- Holds the foot of a fixed gear pin upright in a servo's aluminium deck.
- Datum: the pin's axis; z 0 is the face on which the lowest gear stands and turns, at up to 7,050 rpm.
- Pin: hardened, 2 mm m6, foot at z -2.7.
- Deck: 6061-T6, from z -0.4 down to -2.8, with a 6.0 mm hole. A motor lies flat against its underside.
- Gear above: its pinion end is 3.5 mm across; its wheel, 13.5 mm across, passes 0.1 mm above z 0.
- At stall, the foot takes an estimated 300 N sideways and 0.8 N m of bending.
- The pin must neither loosen nor lean. Greased and dry inside.
- 5,000 needed a year.

Pressed straight into the deck, a 2 mm pin would load a very narrow strip of aluminium. A 6 mm sleeve spreads the same load over three times the width.

It is turned from quenched and tempered 42CrMo4, which holds the pin's bending without a hardening step after the cut. The bore is reamed K7, 1.990 to 2.000 mm, which holds every m6 pin 0.002 to 0.018 mm tight. H7 would make a transition fit, from 0.008 mm tight to 0.008 mm loose, and some pins would stand loose and lean.

The body is 6.02 mm, 0.02 mm over its hole. A 7 mm flange, 0.4 mm thick, stops the press on the deck's upper side, and so sets the height of the thrust face without measuring. The flange's top is the face on which the gear runs.

The sleeve is 2.7 mm long and ends flush with the pin's foot, 0.1 mm clear of the motor. A 0.3 mm high chamfer leads it into the deck.

CAD program (build123d, mm):

```python
"""Pin sleeve."""

from collections import namedtuple
from build123d import *

PRESS = 0.02
LEAD_IN = 0.3
SMALL_LEAD_IN = 0.15
PIN_D = 2
Bush = namedtuple("Bush", "bore d length flange_d flange_t")
PIN_SLEEVE = Bush(PIN_D, 6, 2.7, 7, 0.4)  # steel, reamed K7 for the dowel, since H7 would leave some loose; it spreads the pin's load over three times as much aluminium


def turned(*points):
    """A half section, as (diameter, height) corners, ready to revolve about Z."""
    with BuildSketch(Plane.XZ) as section:
        Polygon(*[(d / 2, z) for d, z in points], align=None)
    return section.sketch


size = PIN_SLEEVE

d = size.d + PRESS
with BuildPart() as bush:
    revolve(turned((size.bore + 2 * SMALL_LEAD_IN, 0), (size.flange_d, 0), (size.flange_d, -size.flange_t), (d, -size.flange_t), (d, LEAD_IN - size.length),
                   (d - LEAD_IN, -size.length), (size.bore, -size.length), (size.bore, -SMALL_LEAD_IN)), Axis.Z)

result = bush.part
```
